Two of these keep the piston of an electric actuator from turning in its barrel, one on each side. All distances are from the barrel's axis.
- Piston: aluminium, 42 mm across. Each shoe is pressed into a pocket with its floor at 17 mm. The pocket is milled to suit; 24 mm of length is free along the piston.
- Barrel: each shoe runs in an aluminium track, 10.3 mm wide, with its floor at 27 mm and 0.5 mm corner radii.
- Torque on the piston: up to 5 N m, either way.
- Twist: under half a degree either way.
- Speed 250 mm/s, with little grease.
- The piston nearly fills the bore, so air must get past it along the tracks.
- 500 a year.

Acetal slides on aluminium with little grease, and 500 a year can be milled from sawn blocks without a mould.

The shoe is 10.2 mm wide, which leaves 0.1 mm of play in the track. At about 24 mm radius that is 0.12 degrees of twist either way. The two shoes share 5 N m as 104 N each. The 21 mm length has about 15 mm of straight flank between its 3 mm corners, and some 5 mm of height works in the track, so the pressure is about 1.4 MPa.

At 9.9 mm high it stops 0.1 mm short of the track's floor. A groove 5 mm wide and 2 deep along the top lets air through. The 0.5 mm chamfers clear the track's corner radii and help the shoe into its pocket, where the 3 mm corners leave room for a 5 mm cutter.

The part in OpenSCAD (millimetres):

```openscad
// Guide shoe; z = 0 is the face on the pocket's floor, 17 mm from the barrel's axis. z points outward, x along the barrel.

$fn = 96;
eps = 0.01;

EDGE = 0.5;
SHOE_W = 10.2;
SHOE_L = 21;
SHOE_H = 9.9;
AIR_WAY_W = 5;  // along each shoe, past the piston
AIR_WAY_DEPTH = 2;
POCKET_ROUND = 3;

module shoe_outline(under_size = 0) {
    offset(r = POCKET_ROUND - under_size / 2)
        square([SHOE_L - 2 * POCKET_ROUND, SHOE_W - 2 * POCKET_ROUND], center = true);
}

module shoe() {
    difference() {
        hull() {
            linear_extrude(SHOE_H)
                shoe_outline(2 * EDGE);
            translate([0, 0, EDGE])
                linear_extrude(SHOE_H - 2 * EDGE)
                    shoe_outline();
        }
        translate([-SHOE_L / 2 - eps, -AIR_WAY_W / 2, SHOE_H - AIR_WAY_DEPTH])
            cube([SHOE_L + 2 * eps, AIR_WAY_W, AIR_WAY_DEPTH + eps]);
    }
}

shoe();
```
